Carrier for the rubber seal at the open end of a needle bearing cup.
- Datum: the cup's mouth, positive toward the cup's floor.
- Cup: ground nose of 54.89 mm, about 4.8 mm long, with a 1 x 1.2 mm chamfer at its mouth. The case must stay on by itself.
- It passes through a 57 mm fork bore together with the cup.
- Journal: 42 mm, rocking 16 degrees each way; no contact allowed.
- A full ring of 3 mm needles round the journal must not slide out of the cup.
- A nitrile seal is moulded onto the outer face.
- Grease inside at up to 3 bar; mud and salt outside.
- 400,000 a year.

One drawn cap can do three jobs: grip the cup, stop the needles and carry the rubber. I make it from 0.6 mm DC01 sheet, which is soft enough to draw 5 mm deep in one simple shape, then pierce it.

The outside is 56 mm, which passes the 57 mm bore with 0.5 mm a side. The inside is then 54.8 mm, 0.09 mm tight on the nose, and the cap is pressed on until its floor meets the cup's mouth.

The 43 mm hole clears the journal by 0.5 mm all round, so the floor still covers 2.5 mm of each 3 mm needle. The bend has a radius of 1.2 mm inside, two sheet thicknesses, which suits drawing; the chamfer on the cup's mouth makes room for it.

The part in CadQuery (millimetres):

```python
"""Seal case. Pressed over the cup's nose until it meets the mouth; its flange is the needles' inner stop.

Z = 0 is the flange's outer face; the cup's mouth is at Z = 0.6, and +Z runs toward the cup's floor.
"""

import cadquery as cq

JOURNAL_D = 42
CASE_D, CASE_H, CASE_T, CASE_HOLE = 56, 5, 0.6, JOURNAL_D + 1  # the seal's steel case

r, t = CASE_D / 2, CASE_T

result = (
    cq.Workplane("XZ")
    .moveTo(CASE_HOLE / 2, 0)
    .lineTo(r - 3 * t, 0)
    .tangentArcPoint((r, 3 * t), relative=False)
    .lineTo(r, CASE_H)
    .lineTo(r - t, CASE_H)
    .lineTo(r - t, 3 * t)
    .tangentArcPoint((r - 3 * t, t), relative=False)
    .lineTo(CASE_HOLE / 2, t)
    .close()
    .revolve(360, (0, 0), (0, 1))
)
```
